- Steadies the free end of a ball screw inside a hollow steel rod, so that the screw does not whip.
- Rod: 17 mm bore. It slides 200 mm along the screw and does not turn.
- Screw end: a 9.95 mm journal, between a 16 mm shoulder and a clip 11.2 mm away.
- Speed: up to 3,000 rpm, and 250 mm/s along the bore.
- Load: only the screw's own weight and whip; the nut carries the thrust.
- It cannot be reached for oiling once the leg is closed. Indoors, and warmed by the drive by up to 40 °C.
- 60 a year.

Running dry against steel on both sides calls for a slippery plastic. Acetal does that, takes up little moisture and is easily turned and reamed from bar.

The bush is left loose on both diameters. It is 16.7 mm outside, 0.3 mm smaller than the bore, and has a 10 mm hole on the 9.95 mm journal. If it turns with the screw, it rubs in the rod at π × 16.7 mm × 50/s = 2.6 m/s. If it sticks in the rod, the journal slips inside it at 1.6 m/s. Either way it goes on working.

Heating by 40 °C swells the outside by about 0.07 mm, so it cannot jam. A length of 11 mm leaves 0.2 mm before the clip. A chamfer at the outer end eases it into the rod.

CAD program (FreeCAD, mm):

```python
"""Tip bush."""

import FreeCAD as App
import Part
from FreeCAD import Vector

LEAD_IN = 0.5  # chamfer at bores and spigots
TIP_D = 10
TIP_L = 11
TIP_BUSH_D = 16.7


def turned(points):
    """The round whose half section runs through (diameter, z)."""
    corners = [Vector(d / 2, 0, z) for d, z in points]
    profile = Part.Face(Part.makePolygon(corners + corners[:1]))
    return profile.revolve(Vector(0, 0, 0), Vector(0, 0, 1), 360)


c = LEAD_IN
bush = turned([(TIP_D, 0), (TIP_BUSH_D, 0), (TIP_BUSH_D, TIP_L - c), (TIP_BUSH_D - 2 * c, TIP_L), (TIP_D + 2 * c, TIP_L), (TIP_D, TIP_L - c)])

result = bush
Part.show(result)
```
